Please design the motor pinion for the base axis of a palletizing robot, 300 a year. Distances run from the motor's mounting face.

- Shaft: 22 mm, 55 mm long, with a 6 mm key from 12 to 40 mm and an M6 thread in its end. The motor's pilot stands 5 mm proud.
- Mating gear: module 1.75, 96 teeth, 20°, face from 46 to 62 mm, axis 105 mm from the shaft's.
- Oil seal 50 x 72 x 8, from 7 to 15 mm. It is already in the housing when motor and pinion are lowered through it.

The gear must turn at a quarter of the motor's 3000 rpm. Peak torque on the pinion is 17 N m, in both directions. The teeth run in grease.

A quarter of the speed from a 96-tooth gear asks for 24 teeth, and the centre distance agrees: 1.75 x (96 + 24)/2 = 105 mm. The tip diameter is 45.5 mm, so the teeth pass through the 50 mm seal.

At 17 N m the teeth carry 17/0.021 = 810 N, reversing. I use 16MnCr5, hobbed, case-hardened and ground: hard flanks on a tough core. The teeth are 18 mm wide and overlap the gear by 1 mm at each end. The end that enters mesh first has a 1 mm chamfer.

A ground 50 mm sleeve carries the seal. Behind the teeth the neck drops to 36 mm, below their 37.6 mm root, so the hob can run out.

The bore has 0.01 mm of play on the shaft, to keep the mesh true. The keyway ends in a 5 mm relief for the slotting tool's chips. An 8 mm end wall lets an M6 screw clamp the pinion to the shaft.

CAD program (build123d, mm):

```python
"""J1 pinion."""

import math
from collections import namedtuple
from build123d import *

PITCH = {3: 0.5, 4: 0.7, 5: 0.8, 6: 1, 8: 1.25, 10: 1.5, 12: 1.75}
CLEAR = {3: 3.4, 4: 4.5, 5: 5.5, 6: 6.6, 8: 9, 10: 11, 12: 13.5}


def sin(angle):
    return math.sin(math.radians(angle))


def cos(angle):
    return math.cos(math.radians(angle))


def tan(angle):
    return math.tan(math.radians(angle))


def polar(r, angle, about=(0, 0)):
    return (about[0] + r * cos(angle), about[1] + r * sin(angle))


def ring(count, d, first=0, about=(0, 0)):
    return [polar(d / 2, first + 360 * k / count, about) for k in range(count)]


class Bolts(namedtuple("Bolts", "size length grip spots")):
    """A pattern of cap screws; grip is what they clamp."""

    @property
    def thread(self):
        return self.length - self.grip + 2 * PITCH[self.size]


PINION_PLAY = 0.01
Motor = namedtuple("Motor", "frame body cap cap_d flange notch pilot pilot_h shaft shaft_l key key_at plug_at bolts")
LARGE_MOTOR = Motor(130, 212, 46, 84, 13, 22, 110, 5, 22, 55, 28, 12, 128, Bolts(8, 25, 13, ring(4, 145, 45)))
KEY_W = 6
KEY_ROOM = 2.8
SHAFT_TAP = 6
Gear = namedtuple("Gear", "module teeth shift z0 z1")
BACKLASH = 0.05  # of a module, off each gear
Pinion = namedtuple("Pinion", "motor gear sleeve sleeve_to neck screw")
J1_PINION = Pinion(LARGE_MOTOR, Gear(1.75, 24, 0, 45, 63), 50, 24, 36, 20)
RELIEF_W, TOOTH_LEAD = 5, 1  # chip room at the end of a keyway; chamfer on the end of the teeth that goes into mesh first


def turned(profile, corner=0):
    """A solid of revolution about z, from (r, z) points; corner rounds those that lie off the axis."""
    with BuildPart() as part:
        with BuildSketch(Plane.XZ) as section:
            with BuildLine():
                Polyline(*profile, close=True)
            make_face()
            if corner:
                fillet([v for v in section.vertices() if v.X > 0], corner)
        revolve(axis=Axis.Z)
    return part.part


def spur(gear, over=0):
    """An involute spur gear, 20 degrees, with a tooth on +x; over lengthens the teeth."""
    m, n = gear.module, gear.teeth
    pitch = m * n / 2
    base, tip, root = pitch * cos(20), pitch + m * (1 + gear.shift) + over, pitch - m * (1.25 - gear.shift)
    roll = lambda r: math.degrees(math.tan(a := math.acos(min(base / r, 1))) - a)
    half = lambda r: math.degrees(m * (math.pi / 2 + 2 * gear.shift * tan(20) - BACKLASH) / 2 / pitch) + roll(pitch) - roll(r)
    low = root + 0.15 * m
    flank = [(r, half(r)) for r in (low + (tip - low) * k / 4 for k in range(5))]
    foot = min(flank[0][1] + math.degrees(0.15 * m / root), 170 / n)
    edges = []
    for a in (360 * k / n for k in range(n)):
        edges.append(Edge.make_line(polar(root, a - foot), polar(low, a - flank[0][1])))
        edges.append(Edge.make_spline([polar(r, a - h) for r, h in flank]))
        edges.append(Edge.make_three_point_arc(*(polar(tip, a + t * flank[-1][1]) for t in (-1, 0, 1))))
        edges.append(Edge.make_spline([polar(r, a + h) for r, h in reversed(flank)]))
        edges.append(Edge.make_line(polar(low, a + flank[0][1]), polar(root, a + foot)))
        edges.append(Edge.make_three_point_arc(polar(root, a + foot), polar(root, a + 180 / n), polar(root, a + 360 / n - foot)))
    return Solid.extrude(Pos(0, 0, gear.z0) * Face(Wire(edges)), (0, 0, gear.z1 - gear.z0))


def tip_d(gear):
    return gear.module * (gear.teeth + 2 + 2 * gear.shift)


def pinion_sections(p):
    """A pinion's outside, and its bore for the motor's shaft with the keyway's chip room."""
    m, g = p.motor, p.gear
    mouth, relief = m.pilot_h + 1, m.key_at + m.key
    sleeve, neck, tip, r = p.sleeve / 2, p.neck / 2, tip_d(g) / 2, (m.shaft + PINION_PLAY) / 2
    outside = [(sleeve - 0.5, mouth), (sleeve, mouth + 0.5), (sleeve, p.sleeve_to - 3), (sleeve - 1, p.sleeve_to), (neck + 1, p.sleeve_to), (neck, p.sleeve_to + 1),
               (neck, g.z0 - 1), (neck + 1, g.z0), (tip, g.z0), (tip, g.z1 - TOOTH_LEAD), (tip - TOOTH_LEAD, g.z1)]
    room = m.shaft / 2 + KEY_ROOM + 0.7
    inside = [(r + 0.5, mouth), (r, mouth + 0.5), (r, relief), (room, relief), (room, relief + RELIEF_W), (r, relief + RELIEF_W), (r, m.shaft_l),
              (CLEAR[SHAFT_TAP] / 2, m.shaft_l), (CLEAR[SHAFT_TAP] / 2, g.z1)]
    return outside, inside


def cut_teeth(gear):
    with BuildPart() as gaps:
        with Locations((0, 0, gear.z0 - 1)):
            Cylinder(tip_d(gear) / 2 + 1, gear.z1 - gear.z0 + 2, align=(Align.CENTER, Align.CENTER, Align.MIN))
        add(spur(gear._replace(z0=gear.z0 - 1, z1=gear.z1 + 1), 0.2), mode=Mode.SUBTRACT)
    add(gaps.part, mode=Mode.SUBTRACT)


p = J1_PINION

outside, inside = pinion_sections(p)
with BuildPart() as part:
    add(turned(outside + inside[::-1]))
    cut_teeth(p.gear)
    with Locations((0, 0, p.motor.key_at + p.motor.key)):
        Box(p.motor.shaft / 2 + KEY_ROOM, KEY_W, p.motor.shaft_l, align=(Align.MIN, Align.CENTER, Align.MAX), mode=Mode.SUBTRACT)

result = part.part
```
